Hens enter a nest over the cover of its egg collector, which the keeper lifts from the front. Design that cover. Datum: hinge axis at the bay's middle, y rearward, z up.

- Collector rim: z = 1, sides at x = ±132, front at y = -144; 259 mm clear inside.
- Two forks on the rim, 2 mm thick at x = ±130.7, y = ±6, top at z = 5. Bores 5.6 mm, throats 3.9 mm, open upward.
- Panels' front faces: y = 14, from x = ±132.5 outward, above z = 6. They must stop the cover just past upright. It comes out only with the panels absent.
- Collector floor under the rear edge: z = -80. Eggs 44 mm high pass; hens must not.
- Roof drips fall at y = 8 and must miss the cover.
- The next cover is 280 mm away.
- Load: a 50 N hen anywhere.
- Sun, washing, -20 to 45 °C.
- Quantity: 60,000 a year.

A 2 mm plate lies on the rim on three sides; the pins help at the rear edge. Cross ribs 16 mm deep carry the middle. One rib alone would reach 50 x 262 / 4 / 90 = 36 MPa, past the yield of polypropylene, so two spines spread the load. The rear rib reaches down to z = -22 and leaves 58 mm for eggs.

At 275 mm wide, the lid overlaps each panel by 5 mm and stops at 94°. The 5 mm pins have flats 3.4 mm apart, which line up with the throats only at 130°, so the panels lock the lid in.

It is injection moulded in UV-stabilised impact polypropylene. The pins lie on the parting line in open notches, so two mould halves suffice. The inner ribs are only 1.2 mm thick, which limits sink marks on top.

The V-shaped front stands 40 mm past the rim for the fingers, and low tread bars give the hen grip.

The model, in CadQuery:

```python
"""Lid."""

from math import hypot, radians, sqrt, tan
import cadquery as cq

WALL = 2
ROOT_R = 0.8
PLAY = 0.3
RIB_DRAFT = 0.5
RIM_Z = 87
HINGE_Z = 86
PIN_D = 5
PIN_FLATS = 3.4
FIT_ANGLE = 130
LID_W, LID_H, LID_DRAFT, LID_EDGE_R, LID_CORNER_R, LID_TIP_R = 275, 12, 4, 3, 7, 40
LID_REAR, LID_FRONT, LID_TIP = 3.5, -155, -185
LID_TOP = RIM_Z + WALL - HINGE_Z
NOTCH_X, NOTCH_W, NOTCH_L = 127.5, 7.5, 11.5
TREAD_Y, TREAD_ROWS, TREAD_PITCH = -13, 7, 20.5
TREAD_SPAN, TREAD_L, TREAD_GAP, TREAD_W, TREAD_H = 246, 113, 20, 5, 1.2
GRIP_Y, GRIP_W, GRIP_L, GRIP_SIDE, GRIP_DEPTH, GRIP_TIP_R = -147, 112, 22, 5, 8, 20
LID_RIB_T, SPINES, SPINE_PITCH, FRAME_T, FRAME_Y, GRID_H = 1.2, 2, 90, 1.5, 3, 16  # ribs under the lid
GUARD_W, GUARD_H = 248, 23  # the rear rib leaves room for an egg but not for a hen
SIDES = (-1, 1)


def slope(degrees):
    return tan(radians(degrees))


def pointed(width, tip, side, rear, grow):
    """A five-sided outline with its tip at the front, larger by grow all round."""
    rise = (side - tip) / (width / 2)
    x = width / 2 + grow
    tip -= grow * hypot(1, rise)
    side = tip + rise * x
    rear += grow
    return cq.Sketch().polygon([(0, tip), (x, side), (x, rear), (-x, rear), (-x, side), (0, tip)])


def low_bar(length, width, height):
    """A low rounded bar along x that lies on z = 0."""
    radius = (width ** 2 / 4 + height ** 2) / (2 * height)
    half = (length - width) / 2
    mid = radius * sqrt(0.5)
    return (
        cq.Workplane("XY")
        .moveTo(-half - radius, 0)
        .threePointArc((-half - mid, mid), (-half, radius))
        .lineTo(half, radius)
        .threePointArc((half + mid, mid), (half + radius, 0))
        .close()
        .revolve(360, (0, 0, 0), (1, 0, 0))
        .translate((0, 0, height - radius))
        .intersect(cq.Workplane("XY").box(2 * length, 4 * radius, 2 * radius, centered=(True, True, False)))
    )


def lid_form(inset):
    """The lid's solid form, long at the rear, less inset on its top, sides and front."""
    plan = (
        pointed(LID_W, LID_TIP, LID_FRONT, LID_REAR + WALL + 2 * inset, -inset)
        .vertices(">>Y[1]").fillet(LID_CORNER_R - inset).reset()
        .vertices("<Y").fillet(LID_TIP_R - inset).reset()
    )
    return (
        cq.Workplane("XY", origin=(0, 0, LID_TOP - LID_H))
        .placeSketch(plan)
        .extrude(LID_H - inset, taper=LID_DRAFT)
        .faces(">Z").edges("not >Y").fillet(LID_EDGE_R - inset)
    )


def grip(grow):
    """The triangular finger recess, larger by grow."""
    plan = (
        pointed(GRIP_W, GRIP_Y - GRIP_L, GRIP_Y - GRIP_SIDE, GRIP_Y, grow)
        .vertices("not <Y").fillet(WALL + grow).reset()
        .vertices("<Y").fillet(GRIP_TIP_R + grow).reset()
    )
    return (
        cq.Workplane("XY", origin=(0, 0, LID_TOP - grow / 2))
        .placeSketch(plan)
        .extrude(-GRIP_DEPTH - grow / 2, taper=LID_DRAFT)
        .faces("<Z").edges().fillet(ROOT_R + grow)
    )


def notches(low):
    """The notches for the tray's forks, from the height low upward."""
    return (
        cq.Workplane("XY", origin=(0, LID_REAR - NOTCH_L / 2, low))
        .pushPoints([(side * (NOTCH_X + NOTCH_W / 2), 0) for side in SIDES])
        .box(NOTCH_W, NOTCH_L, LID_H, centered=(True, True, False))
    )


*rib_ys, frame_front = [TREAD_Y - (row + 0.5) * TREAD_PITCH for row in range(TREAD_ROWS - 1)]
frame_l = FRAME_Y - frame_front
frame_origin = (0, FRAME_Y - frame_l / 2, LID_TOP - WALL)

rear_plane = cq.Plane((0, LID_REAR, LID_TOP - LID_H), (1, 0, 0), (0, 1, slope(RIB_DRAFT)))
behind = cq.Workplane(rear_plane).rect(2 * LID_W, 4 * LID_H).extrude(2 * LID_H)
lid = (
    lid_form(0)
    .cut(behind)
    .cut(lid_form(WALL))
    .cut(notches(-PIN_D))
    .union(grip(WALL))
    .cut(grip(0))
)

# A frame holds the pins and centres the lid in the tray
frame = (
    cq.Workplane("XY", origin=frame_origin)
    .rarray(1, frame_l - FRAME_T, 1, 2)
    .rect(2 * NOTCH_X, FRAME_T)
    .extrude(WALL - LID_H, taper=RIB_DRAFT)
    .rarray(2 * NOTCH_X - FRAME_T, 1, 2, 1)
    .rect(FRAME_T, frame_l)
    .extrude(WALL - LID_H, taper=RIB_DRAFT)
)

# A deeper grid of ribs carries the hen
grid = (
    cq.Workplane("XY", origin=frame_origin)
    .rarray(1, frame_l - FRAME_T, 1, 2)
    .rect(2 * NOTCH_X - FRAME_T, FRAME_T)
    .extrude(-GRID_H, taper=RIB_DRAFT)
    .rarray(SPINE_PITCH, 1, SPINES, 1)
    .rect(LID_RIB_T, frame_l - FRAME_T)
    .extrude(-GRID_H, taper=RIB_DRAFT)
)
cross_ribs = (
    cq.Workplane("XY", origin=(0, 0, LID_TOP - WALL))
    .pushPoints([(0, y) for y in rib_ys])
    .rect(2 * NOTCH_X - FRAME_T, LID_RIB_T)
    .extrude(-GRID_H, taper=RIB_DRAFT)
)

# The rear rib hangs lower, and guards the eggs
guard = (
    cq.Workplane("XY", origin=(0, FRAME_Y - FRAME_T / 2, LID_TOP - WALL))
    .rect(GUARD_W, FRAME_T)
    .extrude(-GUARD_H, taper=RIB_DRAFT)
)
lid = lid.union(frame.union(grid).union(cross_ribs).union(guard))

# Pins with two flats
pin = cq.Sketch().circle(PIN_D / 2).rect(2 * PIN_D, PIN_FLATS, angle=FIT_ANGLE - 90, mode="i")
for side in SIDES:
    lid = lid.union(
        cq.Workplane("YZ", origin=(side * (NOTCH_X + NOTCH_W / 2), 0, 0))
        .placeSketch(pin)
        .extrude(NOTCH_W / 2 + PLAY, both=True)
    )

# Treads: rows of three and of two bars in turn
short = (TREAD_SPAN - TREAD_L) / 2 - TREAD_GAP
three = [(0, TREAD_L), *[(side * (TREAD_SPAN - short) / 2, short) for side in SIDES]]
two = [(side * (TREAD_SPAN - TREAD_L) / 2, TREAD_L) for side in SIDES]
for row in range(TREAD_ROWS):
    for x, length in (two if row % 2 else three):
        bar = low_bar(length, TREAD_W, TREAD_H)
        lid = lid.union(bar.translate((x, TREAD_Y - row * TREAD_PITCH, LID_TOP)))

result = lid
```
